Carry +7 kV, at a few milliamperes, from a cable plug in air to a contact spring inside a vacuum pump. One is needed per pump, 400 a year.

Measure along the pin from the contact plane. There a spring leaf presses outward with 3 N. The leaf has an eye 4 mm wide and 7 mm long, which must find and hold the pin's end when the feedthrough is pushed in blind. From there the pin runs through earthed bores of 16 mm, with 4 mm of clearance required, and an alumina tube of 9 mm bore. At 107.3 mm it meets the inner face of a Kovar cup, whose end wall is 4 mm thick with a 5 mm hole. The pin is vacuum brazed there. Beyond the wall, the plug's spring socket takes a 5 mm pin for 10 mm. The bake is 200 °C.

Strength and location decide the diameters, since the current is tiny. The pin is Kovar, like the cup, so the brazed joint sees no difference in expansion. It is turned from bar in one piece.

The body is 6 mm across. That leaves 5 mm to the earthed bores and 1.5 mm to the ceramic. It runs the full 107.3 mm between two shoulders. The outer shoulder stops against the cup and fixes the pin's length in the braze. The inner shoulder takes the spring's 3 N along the axis. It is wider than the 4 mm eye, so it bears on both sides of it.

A nose 2.5 mm across and 7 mm long goes ahead through the eye, with 0.75 mm of play each side. Its tip is rounded to find the way in.

The terminal is 4.94 mm across and 14 mm long. The first 4 mm braze into the cup's wall with 0.03 mm a side, and 10 mm remain for the plug.

CAD program (FreeCAD, mm):

```python
"""Centre pin. Measured from the shoulder that the spring leaf presses on, which lies in the contact plane."""

import FreeCAD as App
import Part
from FreeCAD import Vector

CF16_T = 7.5
KNIFE_DEPTH = 0.65
GASKET_T = 2
BITE = 0.2
FLANGE_GAP = GASKET_T - 2 * (KNIFE_DEPTH + BITE)
BRAZE_PLAY = 0.06
NECK_X = -41
PORT_REACH = 44.5  # contact plane to the face of the pump's CF16 port
PORT_X = NECK_X + PORT_REACH
CUP_L = 13
CAP_DEPTH = 8
CAP_HOLE = 5
LIP_L = 3
LIP_SOCKET = 1
CERAMIC_L = 40
BAND_L = 4
PIN_D, NOSE_D, NOSE_L, PIN_R = 6, 2.5, 7, 1
TERMINAL_D, TERMINAL_L = CAP_HOLE - BRAZE_PLAY, 14  # takes the plug's 5 mm spring socket
FEED_BACK_X = PORT_X + FLANGE_GAP + CF16_T
CUP_X = FEED_BACK_X + LIP_L - LIP_SOCKET
CERAMIC_X = CUP_X + CUP_L - BAND_L
CAP_X = CERAMIC_X + CERAMIC_L - BAND_L + CAP_DEPTH
PIN_SHOULDER = CAP_X - NECK_X

nose = Part.makeCylinder(NOSE_D / 2, NOSE_L, Vector(0, 0, -NOSE_L))
pin = Part.makeCylinder(PIN_D / 2, PIN_SHOULDER)
terminal = Part.makeCylinder(TERMINAL_D / 2, TERMINAL_L, Vector(0, 0, PIN_SHOULDER))
p = pin.multiFuse([nose, terminal]).removeSplitter()

ends = [e for e in p.Edges
        if abs(e.CenterOfMass.z + NOSE_L) < 1e-3
        or abs(e.CenterOfMass.z - PIN_SHOULDER - TERMINAL_L) < 1e-3]
result = p.makeFillet(PIN_R, ends)
Part.show(result)
```
